This part joins a steered wheel's kingpin housing to the front beam of a 960 kg field robot, and carries the steering gearbox. Datum: the kingpin's axis, x forward, y outboard.

- Beam: its front face is at x = 32, and its end face at y = −70. The part's underside lies flush with the beam's.
- Housing: a 96 mm body passes through. A 136 mm flange sits below, with four M10 screws from underneath on a 116 mm circle, at 45°.
- Gearbox on top: axis at (105.8, −145.6), 70 mm spigot, four M8 screws on a 60 mm square.
- Stop peg, 25 mm: at (64.7, −89.0).
- Gear guard below: M5 screws at (98.3, −193.0) and (153.2, −153.1).
- Loads: 5 kN upward and 10 kN sideways at the housing; 3.6 kN on the peg, 69 mm below that underside.
- Outdoors. 80 a year, for left and right.

One flat plate can hold housing, gearbox and peg, so laser cutting fixes their spacing before any welding. I use 12 mm S235, welded along the beam's end and front faces.

The wheel pushes the flange up against the plate, so the screws don't carry its weight. If the 102 mm edge at the beam's end took the 5 kN alone, 70 mm away, the stress would be 350,000 / 2,450 = 143 MPa. The front edge shares it.

A 70 mm radius round the kingpin leaves 7 mm outside the M10 holes. The bore is 96.5 mm, the gearbox's pilot hole 70.3 mm and the peg's hole 25.4 mm. The M10 and M5 holes are tapped in the plate, which saves nuts; the M5 ones lie under the gearbox. The plate is flat and its holes go right through, so turning it over gives the other side.

The model, in FreeCAD:

```python
"""Lower kingpin lug."""

import math
import FreeCAD as App
import Part
from FreeCAD import Vector

SIDES = (-1, 1)


def sin(angle):
    return math.sin(math.radians(angle))


def cos(angle):
    return math.cos(math.radians(angle))


def ring(pcd, count, start=0):
    """Points on a pitch circle."""
    return [(pcd / 2 * cos(start + 360 * k / count), pcd / 2 * sin(start + 360 * k / count)) for k in range(count)]


def grid(dx, dy, x=0, y=0):
    """The four corners of a rectangle about (x, y)."""
    return [(x + i * dx / 2, y + j * dy / 2) for i in SIDES for j in SIDES]


CLEAR = {3: 3.4, 4: 4.5, 5: 5.5, 6: 6.6, 8: 9, 10: 11, 12: 13.5}  # clearance holes
WELD_GAP = 0.4  # of a laser-cut opening over what is welded in it
FRONT_X = 980
SIDE_Y = 440
LEG_THICK = 80
SIDE_OUT = SIDE_Y + LEG_THICK / 2
FRONT_BEAM = (160, 160, 4)
FRONT_BEAM_X = 932
BEAM_END_T = 10
KINGPIN_Y = 560
MODULE = 3
PINION_TEETH = 20
SECTOR_TEETH = 100
MESH_ANGLE = 54
GEAR_CENTRES = MODULE * (PINION_TEETH + SECTOR_TEETH) / 2
PINION_AT = (GEAR_CENTRES * cos(MESH_ANGLE), -GEAR_CENTRES * sin(MESH_ANGLE))  # forward, inboard of the kingpin
LUG_T = 12
LUG_R = 70
KING_D = 96
KING_PCD = 116
PEG_D = 25
PEG_R = 110
PEG_AT = (PEG_R * cos(MESH_ANGLE), -PEG_R * sin(MESH_ANGLE))
WORM_BOLTS = 60
WORM_PILOT = 70
SHROUD_SCREWS = ring(96, 4, -45)[:2]


def holes(points, d, placement=App.Placement()):
    """Cylinders through the plate."""
    return [Part.makeCylinder(d / 2, 2 * LUG_T, placement.multVec(Vector(x, y, -LUG_T))) for x, y in points]


def lug_outline(nose):
    """A plate round the kingpin: x forward, y outboard."""
    root = SIDE_OUT + BEAM_END_T - KINGPIN_Y
    points = [Vector(x, y, 0) for x, y in [(-LUG_R, 0), (-LUG_R, root), (beam, root), *nose]]
    # the last side runs just inside the round before it ends on it: stop where it first meets it
    end = points[-1]
    side = points[-2] - end
    points[-1] = end - side * (2 * end.dot(side) / side.dot(side))
    edges = Part.makePolygon(points).Edges
    edges.append(Part.Arc(points[-1], Vector(0, LUG_R, 0), points[0]).toShape())
    return Part.Face(Part.Wire(edges))


def round_corner(shape, x, y, radius):
    """Fillet the upright edge at (x, y)."""
    edges = [
        e for e in shape.Edges
        if all(math.hypot(v.X - x, v.Y - y) < 0.01 for v in e.Vertexes)
    ]
    return shape.makeFillet(radius, edges)


beam = FRONT_BEAM_X + FRONT_BEAM[0] / 2 - FRONT_X
face = lug_outline([(beam, -205), (165, -205), (165, -90), (LUG_R * cos(40), LUG_R * sin(40))])
face.translate(Vector(0, 0, -LUG_T / 2))
lug = face.extrude(Vector(0, 0, LUG_T))
lug = round_corner(lug, 165, -205, 15)
lug = round_corner(lug, 165, -90, 30)

pinion = App.Placement(Vector(*PINION_AT, 0), App.Rotation(Vector(0, 0, 1), -MESH_ANGLE))
result = lug.cut(
    holes([(0, 0)], KING_D + 0.5)
    + holes(ring(KING_PCD, 4, 45), 10)
    + holes([PINION_AT], WORM_PILOT + 0.3)
    + holes([PEG_AT], PEG_D + WELD_GAP)
    + holes(grid(WORM_BOLTS, WORM_BOLTS, *PINION_AT), CLEAR[8])
    + holes(SHROUD_SCREWS, 5, pinion)
)
Part.show(result)
```
